Four pins do the gripping on a small robot's pneumatic gripper, two on each finger bar. Each is fixed for good in a reamed 5 mm hole through the 7 mm thick aluminium bar, may not stand out behind it, and must touch work up to 23 mm in front of it. If a part bears on one pin only, that pin takes 60 N at its tip; the pins rub on metal parts in dry indoor air, and 4,000 are used a year.

A slim pin loaded at its tip needs strength at the root and a surface that stands rubbing, so it is 42CrMo4. It starts as a slug of 6 mm bright bar. The gripping length keeps the bar's own diameter, and only the two ends are turned, in a collet.

The shank is Ø5.03, a press fit in the 5 mm hole, and 6 mm long, so it ends 1 mm inside the bar. The step up to 6 mm seats on the bar's face and sets how far the pin stands out: 26 mm, with the tip's edge broken by 0.5.

The weakest place is the shank at that step. Sixty newtons at 26 mm give 1,560 N mm, and 1,560 / 12.5 mm³ = 125 MPa, far below what this steel yields at.

CAD program (build123d, mm):

```python
"""Finger pin."""

import math
from typing import NamedTuple
from build123d import *

CENTRE = ((0, 0),)
DOWEL_FLOAT = 0.3  # a dowel's room each way along its slot; this pin has no slots
SLIP, PRESS = 0.04, 0.03  # off and onto a shaft's diameter
BAR = 7
PIN_D = 6
PIN_LENGTH = 26
CUT = Mode.SUBTRACT


def outline(corners):
    """A polygon of (u, v) or (u, v, radius) corners."""
    points = [c[:2] for c in corners]
    turn = sum(a[0] * b[1] - a[1] * b[0] for a, b in zip(points, points[1:] + points[:1]))
    with BuildSketch() as s:
        Polygon(*(points if turn > 0 else points[::-1]), align=None)
        for u, v, radius in (c for c in corners if len(c) > 2):
            fillet(s.vertices().sort_by_distance((u, v, 0))[0], radius)
    return s.sketch


def prism(sketch, start, end, plane=Plane.XY, mode=Mode.ADD, taper=0):
    """Extrudes a sketch between two heights over a plane."""
    way = plane.z_dir * math.copysign(1, end - start)
    face = (plane.offset(start) * sketch).faces()
    extrude([f if f.normal_at().dot(way) > 0 else -f for f in face], abs(end - start), dir=way, taper=taper, mode=mode)


def turned(profile, plane=Plane.XY, mode=Mode.ADD):
    """Revolves (radius, height) corners about a plane's normal."""
    revolve(plane * (Plane.XZ * outline(profile)), Axis(plane.origin, plane.z_dir), mode=mode)


def rod(d, start, end, plane=Plane.XY, at=CENTRE, mode=Mode.ADD, end_d=None):
    """Round bosses or holes between two heights over a plane; end_d tapers them."""
    with Locations(*(plane.location * Pos(u, v, (start + end) / 2) for u, v in at)):
        if end_d is None:
            Cylinder(d / 2, abs(end - start), mode=mode)
        else:
            Cone(*((d / 2, end_d / 2) if end > start else (end_d / 2, d / 2)), abs(end - start), mode=mode)


class Bore(NamedTuple):
    """A machined round seat below a plane; cored is the hole that is there before, lead its entry chamfer. Seats with either a lead or fit are bored to H7."""
    name: str
    plane: Plane
    d: float
    depth: float
    cored: float = 0
    lead: float = 0
    fit: bool = False


class Pocket(NamedTuple):
    name: str
    plane: Plane
    sketch: Sketch
    depth: float


def dowel_slots(d, at):
    """Slots that point at the origin, a slip fit on their dowels across."""
    with BuildSketch() as s:
        for u, v in at:
            with Locations((u, v)):
                SlotCenterToCenter(2 * DOWEL_FLOAT, d + SLIP, rotation=math.degrees(math.atan2(v, u)))
    return s.sketch


def machine(features):
    """Cuts seats, pockets and holes into the part being built."""
    for f in features:
        if isinstance(f, Pocket):
            prism(f.sketch, -f.depth, 0, f.plane, CUT)
        elif isinstance(f, Bore):
            mouth = [(f.d / 2, -f.lead), (f.d / 2 + f.lead, 0)] if f.lead else [(f.d / 2, 0)]
            turned([(0, -f.depth), (f.d / 2, -f.depth), *mouth, (0, 0)], f.plane, CUT)
        else:
            if f.kind == "slot":
                prism(dowel_slots(f.d, f.at), -f.depth, 0, f.plane, CUT)
            else:
                rod(f.d, -f.depth, 0, f.plane, f.at, CUT)
            d, depth, tip = f.drilled()
            if depth > f.depth:
                rod(d, -depth, -f.depth, f.plane, f.at, CUT)
            if tip:
                rod(d, -depth, -depth - tip, f.plane, f.at, CUT, end_d=0)


class Round(NamedTuple):
    """A turned piece: outside and bore as (radius, z) with z rising, and what is drilled or milled after."""
    outside: list
    bore: list
    cuts: list = []


def steps(*lands, edge=0.4, inside=False):
    """A profile from (diameter, from, to) lands; ends and outer corners are broken by edge."""
    sign, points = -1 if inside else 1, []
    for k, (d, start, end) in enumerate(lands):
        r = d / 2
        before, after = (not 0 <= i < len(lands) or sign * (d - lands[i][0]) > 3 * edge for i in (k - 1, k + 1))
        points += [(r - sign * edge, start), (r, start + edge)] if before else [(r, start)]
        points += [(r, end - edge), (r - sign * edge, end)] if after else [(r, end)]
    return points


def finger_pin():
    return Round(steps((PIN_D - 1 + PRESS, 1 - BAR, 0), (PIN_D, 0, PIN_LENGTH), edge=0.5), [])


piece = finger_pin()

bore = piece.bore or [(0, piece.outside[0][1]), (0, piece.outside[-1][1])]
with BuildPart() as p:
    turned([*piece.outside, *bore[::-1]])
    machine(piece.cuts)

result = p.part
```
